At the tail of a robot's arm beam, the right side plate runs on upward as a free upright, 4 mm thick. People will push against it sideways when they handle the robot. Design a stiffener for it.

- The upright's rear edge starts at a foot and is 63 mm long, leaning back, at 67° to the horizontal.
- The beam's two side plates are 56 mm apart inside. The left one ends at the level of the foot.
- An actuator's eye, 28 mm across and 10.5 wide, lies midway between the plates. Its centre is 14 mm ahead of the foot and 9 mm below it.
- The side plates are aluminium 5052.
- One for each robot, five a year.

A 4 mm plate is weak against a push from the side, and bends most at its foot. A rib square to it, along the rear edge, gives it depth where it lacks it.

The rib is a flat piece of the same 4 mm 5052, laser-cut and welded to the upright's inner face. At the foot it uses the whole 56 mm between the side plates, and its 4 mm end there is welded to the top of the left plate too. Without this second weld the rib would end in the air, and the bare 4 mm plate would take all the bending at the foot. With it, a push at the tip loads the left plate with 63 / 56 = 1.1 times its force. For a hard push of 300 N that is 340 N on a 4 mm fillet 4 mm long, about 30 MPa, which even soft 5052 bears. From there it tapers to 4 mm at the tip, since the bending fades to nothing there. It is 59 mm long and stops just short of the upright's rounded corner.

It lies on the front side of the edge line, so nothing sticks out behind the beam. There the actuator's eye is close: the rib's lower front edge clears it by 0.8 mm. That is enough for a joint that only turns, but no weld may lie on this edge near the eye. The welds at the two plates are 23 mm to either side of it, so they run right down to the foot.

CAD program (OpenSCAD, mm):

```openscad
// Beam gusset, drawn flat. From the foot, midway between the side plates, x runs up the upright's rear edge, y toward the upright and z to the front.

$fn = 96;

BEAM_HALF = 32;
BEAM_T = 4;

GUSSET_FOOT = [254, 434];
GUSSET_TIP = [279, 492];

half = BEAM_HALF - BEAM_T;
long = norm(GUSSET_TIP - GUSSET_FOOT) - 4;

linear_extrude(BEAM_T)
    polygon([[0, -half], [4, -half], [long, half - 4], [long, half], [0, half]]);
```
